The cables of a robot arm rise through a vertical steel tube of 64 mm bore and 119 mm length, which turns ±170° round them. This piece lines the tube so that the cables do not chafe on its wall or ends. Measured from the tube's top, the casting above has a bore of 70 mm for the first 3.3 mm, then 65 mm up to its open face, which lies at about 9 mm round most of the rim. The space below the tube is free. Twelve leads and air tubes pass in two bundles, 30 and 18 mm across, centred 10.6 and 19.7 mm from the axis. The liner drops in from above before the casting goes on, and must then stay in place without further parts. To join them, the base with the tube is turned over and lowered onto the upturned casting. It runs dry, and 1,000 are needed a year.

The outer bundle reaches 19.7 + 9 = 28.7 mm from the axis, so the bore is 58 mm. The outside is 63.7 mm, which slides into the tube with 0.15 mm a side and leaves a 2.85 mm wall.

Acetal is slippery, needs no grease and does not cut cable jackets. Turning from thick-walled tube needs no mould at this volume, though more than half of the tube becomes chips, as it must be as wide as the collar.

A collar of 69.5 mm diameter and 3 mm height rests on the tube's end. The casting's step closes over it with 0.3 mm of play, so the liner is captive without a screw. Until then nothing keeps it from sliding out when the base is turned over: tape its lower end to the tube first, and pull the tape off through the base's open foot once the casting is on. It extends 5 mm below the tube and 9 mm above its top, which covers both steel edges. At the top it ends about level with most of the casting's rim, which lies 3.5 mm outside the liner's bore. Chamfers of 1 mm take the sharp edges off both mouths.

The part in build123d (millimetres):

```python
"""Tube liner. z runs up from the floor under the robot; the tube's top is at z = 187."""

import math
from collections import namedtuple
from build123d import *

CENTRE = (0, 0)
LEAD_IN = 0.5
O_RING_GROOVE = {1.5: (1.25, 2), 2: (1.5, 3), 3: (2.5, 4)}  # cord: depth, width; 17 to 25% squeeze, 71% fill
PITCH = {3: 0.5, 4: 0.7, 5: 0.8, 6: 1, 8: 1.25, 10: 1.5, 12: 1.75}
DRILL_POINT = 0.3  # height of a 118 degree point, in diameters
Facing = namedtuple("Facing", "name axis corners start end")
Pocket = namedtuple("Pocket", "name axis corners start end")
Bore = namedtuple("Bore", "name axis centre d start end open lead_in spigot", defaults=(0, 0, 0))  # open: the hole that is there before
Reamed = namedtuple("Reamed", "name axis points d start end through", defaults=(False,))
Tapped = namedtuple("Tapped", "name axis points d start end through fine", defaults=(False, 0))


def level(axis, at):
    return {"X": Plane.YZ.offset(at), "Y": Plane.XZ.offset(-at), "Z": Plane.XY.offset(at)}[axis]


def spot(axis, point, at):
    return level(axis, at).from_local_coords(tuple(point))


def polar(radius, angle, centre=CENTRE):
    return centre[0] + radius * math.cos(math.radians(angle)), centre[1] + radius * math.sin(math.radians(angle))


def filleted(*points):
    """The corner circles of an anticlockwise polygon of points (u, v) or (u, v, fillet)."""
    corners = []
    for before, point, after in zip(points[-1:] + points[:-1], points, points[1:] + points[:1]):
        here, r = Vector(point[:2]), point[2] if len(point) > 2 else 0
        back, on = (Vector(before[:2]) - here).normalized(), (Vector(after[:2]) - here).normalized()
        sine = on.cross(back).Z
        centre = here + (back + on) * (r / abs(sine)) if r else here
        corners.append((centre.X, centre.Y, math.copysign(r, sine)))
    return corners


def arcs(corners):
    """Start, middle and end of the arc at each corner."""
    normals = [math.degrees(math.atan2(b[1] - a[1], b[0] - a[0]) - math.acos((a[2] - b[2]) / math.dist(a[:2], b[:2]))) for a, b in zip(corners, corners[1:] + corners[:1])]
    for (u, v, r), first, last in zip(corners, normals[-1:] + normals[:-1], normals):
        sweep_angle = (last - first) % 360 - 360 * (r < 0)
        yield [polar(r, first + sweep_angle * share, (u, v)) for share in (0, 0.5, 1)]


def outline(corners):
    if len(corners) == 1:
        return Wire.make_circle(corners[0][2], Plane((*corners[0][:2], 0), x_dir=(0.6, -0.8, 0)))
    bends, edges = list(arcs(corners)), []
    for corner, bend, following in zip(corners, bends, bends[1:] + bends[:1]):
        if corner[2]:
            edges.append(Edge.make_three_point_arc(*bend))
        edges.append(Edge.make_line(bend[2], following[0]))
    return Wire(edges)


def prism(axis, corners, start, end):
    return Solid.extrude(level(axis, start) * Face(outline(corners)), spot(axis, CENTRE, end - start))


def revolved(axis, centre, *profile):
    """A solid of revolution from an anticlockwise profile of points (radius, place along the axis[, fillet])."""
    origin, way, out = spot(axis, centre, 0), spot(axis, CENTRE, 1), spot(axis, (0.6, -0.8), 0)
    section = Plane(origin, x_dir=out, z_dir=out.cross(way)) * Face(outline(filleted(*profile)))
    return Solid.revolve(section, 360, Axis(origin, way))


def stepped(steps, inside=False, lead_in=LEAD_IN):
    """The points (radius, z) of steps (d, from, to), with a chamfer on every edge that stands out."""
    out, points = -1 if inside else 1, []
    for k, (d, z0, z1) in enumerate(steps):
        first = k == 0 or out * (d - steps[k - 1][0]) > 3 * lead_in
        last = k == len(steps) - 1 or out * (d - steps[k + 1][0]) > 3 * lead_in
        points += [(d / 2 - out * lead_in, z0), (d / 2, z0 + lead_in)] if first and d else [(d / 2, z0)]
        points += [(d / 2, z1 - lead_in), (d / 2 - out * lead_in, z1)] if last and d else [(d / 2, z1)]
    return points


def half_section(outside, inside=None, lead_in=LEAD_IN):
    """The sketch that is revolved about z to a turned piece."""
    inside = inside or [(0, outside[0][1], outside[-1][2])]
    with BuildSketch(Plane.XZ) as section:
        Polygon(*stepped(outside, False, lead_in), *stepped(inside, True, lead_in)[::-1], align=None)
    return section.sketch


def drill_size(cut):
    """Diameter and full depth of the hole that is drilled for a feature."""
    depth = abs(cut.end - cut.start)
    if isinstance(cut, Tapped):
        pitch = cut.fine or PITCH[cut.d]
        return round(cut.d - pitch, 1), depth + 3 * pitch * (not cut.through)
    if isinstance(cut, Reamed):
        return cut.d - (0.2 if cut.d <= 13 else 0.5), depth + (not cut.through)
    return cut.d, depth


def removed(cut):
    """The solids that a machined feature takes away."""
    if isinstance(cut, (Facing, Pocket)):
        return [prism(cut.axis, cut.corners, cut.start, cut.end)]
    r, depth = cut.d / 2, abs(cut.end - cut.start)
    if isinstance(cut, Bore) and cut.spigot:
        profile = [(cut.spigot / 2 - cut.lead_in, 0), (r, 0), (r, depth), (cut.spigot / 2, depth), (cut.spigot / 2, cut.lead_in)]
    elif isinstance(cut, Bore) and cut.lead_in:
        profile = [(0, 0), (r + cut.lead_in, 0), (r, cut.lead_in), (r, depth), (0, depth)]
    elif isinstance(cut, (Tapped, Reamed)) and not cut.through:
        d, drilled = drill_size(cut)
        profile = [(0, 0), (r, 0), (r, depth), (d / 2, depth), (d / 2, drilled), (0, drilled + DRILL_POINT * d)]
    else:
        profile = [(0, 0), (r, 0), (r, depth), (0, depth)]
    tool = Solid.revolve(Face(Wire.make_polygon([(radius, 0, z) for radius, z in profile])), 360, Axis.Z)
    way = spot(cut.axis, CENTRE, cut.end - cut.start)
    return [Plane(spot(cut.axis, point, cut.start), z_dir=way) * tool for point in ([cut.centre] if isinstance(cut, Bore) else cut.points)]


def machine(cuts, turn=Location()):
    """Cuts machined features, one after the other, from the part that is being built."""
    for cut in cuts:
        add([turn * solid for solid in removed(cut)], mode=Mode.SUBTRACT)


def spigot_groove(d, cord, z):
    depth, width = O_RING_GROOVE[cord]
    with BuildSketch(Plane.XY.offset(z - width / 2)) as groove:
        Circle(d / 2 + 1)
        Circle(d / 2 - depth, mode=Mode.SUBTRACT)
    extrude(groove.sketch, amount=width, mode=Mode.SUBTRACT)


Dowel = namedtuple("Dowel", "d depth slot")  # half of it stands in each piece; its slot lets it go so far in and out
DOWEL = Dowel(8, 10, 1)
Reducer = namedtuple("Reducer", "od flange circle count screw body depth top race output face out_circle out_count out_screw input dowel")
REDUCER_1 = Reducer(288, 24, 262, 16, 12, 236, 44, 28, 196, 196, 36, 168, 12, 12, 102, DOWEL)
BASE_TOP = 116
TUBE_OD, TUBE_BORE, TUBE_TOP = 70, 64, 187
TUBE_LINER_BORE, TUBE_LINER_COLLAR, TUBE_LINER_TOP = 58, 3, 196
Turned = namedtuple("Turned", "outside inside cuts grooves lead_in recesses", defaults=((), (), LEAD_IN, ()))  # grooves for O-rings: spigot, cord, place
TUBE_SEAT = BASE_TOP - REDUCER_1.depth
TUBE_LINER = Turned([(TUBE_BORE - 0.3, TUBE_SEAT - 9, TUBE_TOP), (TUBE_OD - 0.5, TUBE_TOP, TUBE_TOP + TUBE_LINER_COLLAR), (TUBE_BORE - 0.3, TUBE_TOP + TUBE_LINER_COLLAR, TUBE_LINER_TOP)],
                    [(TUBE_LINER_BORE, TUBE_SEAT - 9, TUBE_LINER_TOP)], lead_in=1)  # it stands out at both ends, so that the cables touch no metal


def turn_recesses(piece):
    for cut in piece.recesses:
        inner, outer = sorted((cut.floor / 2, cut.d - cut.floor / 2))
        add(revolved("Z", CENTRE, (inner, cut.start, cut.fillet), (outer, cut.start), (outer, cut.end), (inner, cut.end, cut.fillet)), mode=Mode.SUBTRACT)


piece = TUBE_LINER

with BuildPart() as part:
    revolve(half_section(piece.outside, piece.inside, piece.lead_in), Axis.Z)
    for groove in piece.grooves:
        spigot_groove(*groove)
    turn_recesses(piece)
    machine(piece.cuts)

result = part.part
```
